- Clamps a small roller microswitch to a wall of a robot arm. The switch is slid until it trips at the right point, then tightened.
- The switch body lies between the wall and this part. It is 6.4 mm thick and has two 2.35 mm holes, 9.5 mm apart.
- M2 x 14 screws come through the wall, which is up to 6 mm thick, and then through the switch.
- Datum: the line through the two holes. The switch's terminals leave its case 2.9 mm to one side of it; stay inside that.
- The far side can't be reached with a spanner once the arm is built.
- Tightening torque is 0.2 N m a screw.
- Five switches per arm: 1,500 a year.

Two loose nuts would need holding where no spanner reaches. One plate with both threads can't turn, and it moves with the switch while that is being set.

The screw length fixes the thickness: 14 - 6 - 6.4 leaves 1.6 mm, so I use 1.5 mm sheet. That is under four turns of M2 thread, so I choose 304 stainless over aluminium. A torque of 0.2 N m gives about 0.2 / (0.2 × 0.002) = 500 N, or 53 MPa of shear over the thread's length.

The outline is a slot shape, 14.5 by 5 mm. Its half-width of 2.5 mm stays inside the 2.9 mm limit at the terminals and leaves 1.5 mm of metal beside each thread. It is laser-cut, then tapped in a jig that holds the 9.5 mm spacing.

CAD program (build123d, mm):

```python
"""Nut plate."""

import math
from collections import namedtuple
from build123d import *

LEAD_IN = 0.4
PITCH = {2: 0.4, 3: 0.5, 4: 0.7, 5: 0.8}
SWITCH_HOLES = 9.5
NUT_W = 5
NUT_T = 1.5
BOLT_ANGLES = (30, 150, 270)


def polar(r, angle):
    return Vector(r * math.cos(math.radians(angle)), r * math.sin(math.radians(angle)))


Z = Vector(0, 0, 1)
UP = (Align.CENTER, Align.CENTER, Align.MIN)
Bore = namedtuple("Bore", "kind d at along depth through mouth")


def holes(kind, d, spots, top, mouth=None):
    """Drilled, reamed or tapped holes down through a plate that lies between z = 0 and top."""
    mouth = mouth or (d + 2 * LEAD_IN if kind == "ream" else 0)
    return [Bore(kind, d, Vector(*tuple(p)[:2], top), -Z, top, True, mouth) for p in spots]


def tap_drill(bore):
    """Diameter and full depth of the hole under a thread."""
    return bore.d - PITCH[bore.d], bore.depth + 3 * PITCH[bore.d]


def cut(bores):
    """Sinks these holes into the piece that is being built."""
    for b in bores:
        with Locations(Plane(b.at, z_dir=b.along)):
            Cylinder(b.d / 2, b.depth, align=UP, mode=Mode.SUBTRACT)
            if not b.through:
                core, depth = tap_drill(b) if b.kind == "tap" else (b.d, b.depth)
                Cylinder(core / 2, depth, align=UP, mode=Mode.SUBTRACT)
                with Locations((0, 0, depth)):
                    Cone(core / 2, 0, 0.3 * core, align=UP, mode=Mode.SUBTRACT)
            if b.mouth:
                Cone(b.mouth / 2, b.d / 2, (b.mouth - b.d) / 2, align=UP, mode=Mode.SUBTRACT)


def ring(radius, angles=BOLT_ANGLES):
    return [polar(radius, a) for a in angles]


SWITCH_SPOTS = ring(SWITCH_HOLES / 2, (0, 180))


def nut_plate_outline():
    with BuildSketch() as outline:
        SlotCenterToCenter(SWITCH_HOLES, NUT_W)
    return outline.sketch


NUT_PLATE_HOLES = holes("tap", 2, SWITCH_SPOTS, NUT_T)
outline = nut_plate_outline()
t = NUT_T
bores = NUT_PLATE_HOLES

with BuildPart() as piece:
    extrude(outline, amount=t, dir=Z)
    cut(bores)

result = piece.part
```
